Part that carries a laser head's vertical axis across a portal. Datum: its back, at the head's centreline; x across, y up.

- Behind: two level rails at y ±90. Their four blocks have M8 threads on 40 x 40 mm.
- Drive: a rack with its pitch line at y -31.8; pinion radius 31.8 mm; reducer 115 mm square, four M8 on a 130 mm circle. It sits in an eccentric bush of 116 mm, collar 118 x 2.
- In front: two upright rails, 560 mm long, at x ±75 with their middle at y 10, M8 at 80 mm pitch. Their blocks stand 45 mm high. A dust tray covers x ±114.
- Ball screw between them: supports 25 mm high to the axis, which must lie 25 mm behind the head's slide. Their M6 screws are at x ±23, y 163, 176 and -241.
- The screw motor's bracket, 84 mm wide, sits at y 237 and reaches back to the datum face. Its two upright M6 screws are at x ±34, 9 mm in front of that face.
- Stops for the vertical travel: M10 at x -34, y -222 and 136. Sensor: M12 x 1 at x 100, y 292.
- Cable chains: a mast at x 0, y 158 and 198, and a carrier at x -98, y 253 and 293, all M6.
- Oil: distributor, M5 at x -104, y 134 and 226; pinion brush, M6 at x 115, y 0.
- Dust tray: M5 at x ±101, y -250 and 205. Bellows: M5 in both side edges, y ±36.
- Tie mounts: M6 at x 51, y 5 and 150, and in the upper edge at x 170, y 130.
- Peak forces: 2.2 kN across, 2.1 kN vertical.
- 200 a year.

It moves with every cut, so mass counts: in 25 mm 6061-T6 plate it weighs about 10 kg, in steel it would be nearly 30. It is milled on a vacuum table and anodised.

- The upright part is 250 mm wide and 580 mm high, for the two upright rails.
- At mid-height an ear runs out to x 250. It holds the reducer at x 185, beside the dust tray, and the outer two blocks. The blocks then stand 260 mm apart.
- The rails' blocks are 45 mm high, but support and nut need 25 + 25 mm. A channel 5 mm deep and 116 mm wide between the rails makes up the difference.
- A notch 100 mm wide, down to y 237, lets the motor bracket reach the back and be screwed to the plate's edge.
- The block screws are sunk from the front, so nothing stands in the slide's way. The rail at x -75 covers the heads of eight of them by 0.5 mm, so these go in before that rail.
- The bush's seat is bored to H7. It needs no honing, as the bush is turned in it to set the gear mesh.

The part in CadQuery (millimetres):

```python
"""Saddle."""

import math
import cadquery as cq


def both(half, middle=0):
    return (middle - half, middle + half)


def row(count, pitch, middle=0):
    return [middle + pitch * (k - (count - 1) / 2) for k in range(count)]


def grid(xs, ys):
    return [(x, y) for x in xs for y in ys]


Z_RANGE = (-200, 100)
SHEET = 2
PITCH = {5: 0.8, 6: 1}
CLEARANCE = {8: 9}
COUNTERBORE = {8: 14}
RAIL_W = 28
RAIL_PITCH = 80
BLOCK_HOLES = 40
BLOCK_GRIP = 11
REDUCER_CIRCLE = 130
ECCENTRIC_D, ECCENTRIC_COLLAR, ECCENTRIC_THROW = 116, (118, 2), 0.35  # each reducer sits in an eccentric bush, turned to set the mesh
METER_PITCH = 16
SENSOR_D = 12
MOUNT_STUD_D, MOUNT_STUD_L = 6, 8
SADDLE_X, SADDLE_Y, SADDLE_T, CHANNEL_FLOOR = (-125, 250), (-275, 305), 25, 20
X_SPAN = 180
X_PINION = (185, 0)
X_BLOCKS = grid((-75, X_PINION[0]), both(X_SPAN / 2))
END_FRAME_T = 1.5
PINION_BRUSH_X = 115
Z_RAIL = 560
Z_SPAN = 150
SLIDE_W = 220
SHIELD_X = SLIDE_W / 2 + 2 * SHEET
CHANNEL_W = Z_SPAN - RAIL_W - 6
SCREW_L, SCREW_Y = 390, 155  # BK12 and BF12; the screw's shoulder
FREE_END = -SCREW_L - 6
NUT_SEAT = -128
NUT_BLOCK = (84, 40)
MOTOR_PLATE_Z = (82, 96)
STOP_PIN_D, STOP_STUD = 18, 10
Z_STOPS = [(-34, SCREW_Y + NUT_SEAT + end + off) for end, off in zip(Z_RANGE, (-NUT_BLOCK[1] - STOP_PIN_D / 2, STOP_PIN_D / 2))]
FIXED_MAST_AT = (0, 140)
MAST_SCREWS_Y = (18, 58)
CARRIER_AT = (-98, 235)
OIL_MOUNTS = [(51, y) for y in (150, 5)]
SADDLE_MOUNT = (170, 130, SADDLE_T / 2)
X_METER_AT = (-104, 180)
Z_SENSOR_AT = (100, 292)

(left, right), (low, high), notch = SADDLE_X, SADDLE_Y, SCREW_Y + MOTOR_PLATE_Z[0]

# Plate
wing = (
    cq.Workplane("XY")
    .box(right, 260, SADDLE_T, centered=(False, True, False))
    .edges("|Z and >X")
    .fillet(8)
)
motor_notch = (
    cq.Workplane("XY", origin=(0, notch, 0))
    .box(100, high - notch + 10, SADDLE_T, centered=(True, False, False))
    .edges("|Z and <Y")
    .fillet(7)
)
saddle = (
    cq.Workplane("XY", origin=(0, (low + high) / 2, 0))
    .box(-2 * left, high - low, SADDLE_T, centered=(True, True, False))
    .edges("|Z")
    .fillet(8)
    .union(wing)
    .edges("|Z")
    .filter(lambda e: abs(e.Center().x + left) < 0.01 and abs(abs(e.Center().y) - 130) < 0.01)
    .fillet(20)
    .cut(motor_notch)
)
channel = cq.Workplane("XY", origin=(0, (low + high) / 2, CHANNEL_FLOOR)).box(
    CHANNEL_W, high - low + 10, SADDLE_T - CHANNEL_FLOOR, centered=(True, True, False)
)
saddle = saddle.cut(channel)

# Rail blocks, rails and the X reducer
reducer_side = REDUCER_CIRCLE / math.sqrt(2)
saddle = (
    saddle.copyWorkplane(cq.Workplane("XY", origin=(0, 0, SADDLE_T)))
    .pushPoints(X_BLOCKS)
    .rect(BLOCK_HOLES, BLOCK_HOLES, forConstruction=True)
    .vertices()
    .cboreHole(CLEARANCE[8], COUNTERBORE[8], SADDLE_T - BLOCK_GRIP)
    .pushPoints(grid(both(Z_SPAN / 2), row(round(Z_RAIL / RAIL_PITCH), RAIL_PITCH, 10)))
    .hole(8)
    # In mid range, the bush's throw lies across the line to the mesh.
    .pushPoints([(X_PINION[0] + ECCENTRIC_THROW, X_PINION[1])])
    .cboreHole(ECCENTRIC_D, *ECCENTRIC_COLLAR)
    .pushPoints([X_PINION])
    .rect(reducer_side, reducer_side, forConstruction=True)
    .vertices()
    .hole(8)
)

# Screw supports, stops, masts, meter, shield, sensor and tie mounts
saddle = (
    saddle.copyWorkplane(cq.Workplane("XY", origin=(0, 0, SADDLE_T)))
    .pushPoints(grid(both(23), (SCREW_Y + 8, SCREW_Y + 21, SCREW_Y + FREE_END)))
    .hole(6)
    .pushPoints(Z_STOPS)
    .hole(STOP_STUD)
    .pushPoints([(x, y + dy) for x, y in (FIXED_MAST_AT, CARRIER_AT) for dy in MAST_SCREWS_Y])
    .hole(6)
    .pushPoints([(X_METER_AT[0], y) for y in both(5 * METER_PITCH / 2 + 6, X_METER_AT[1])])
    .hole(5)
    .pushPoints(grid(both(SHIELD_X - 13), (-250, 205)))
    .hole(5, 10 + 3 * PITCH[5] - SHEET)
    .pushPoints([Z_SENSOR_AT])
    .hole(SENSOR_D)  # M12 x 1
    .pushPoints([*OIL_MOUNTS, (PINION_BRUSH_X, X_PINION[1])])
    .hole(MOUNT_STUD_D)
)

# Tapped holes in the edges
bellows_depth = 10 + 3 * PITCH[5] - END_FRAME_T
motor_plate_depth = 30 + 3 * PITCH[6] - (MOTOR_PLATE_Z[1] - MOTOR_PLATE_Z[0])
saddle = (
    saddle.copyWorkplane(cq.Workplane("ZX", origin=(0, notch, 9)))
    .pushPoints([(0, x) for x in both(34)])
    .hole(6, motor_plate_depth)
    .copyWorkplane(cq.Workplane("YZ", origin=(right, 0, SADDLE_T / 2)))
    .pushPoints([(y, 0) for y in both(36)])
    .hole(5, bellows_depth)
    .copyWorkplane(cq.Workplane("ZY", origin=(left, 0, SADDLE_T / 2)))
    .pushPoints([(0, y) for y in both(36)])
    .hole(5, bellows_depth)
    # M6, for the studs of tie mounts
    .copyWorkplane(cq.Workplane("ZX", origin=SADDLE_MOUNT))
    .pushPoints([(0, 0)])
    .hole(MOUNT_STUD_D, MOUNT_STUD_L + 3 * PITCH[6])
)

result = saddle
```
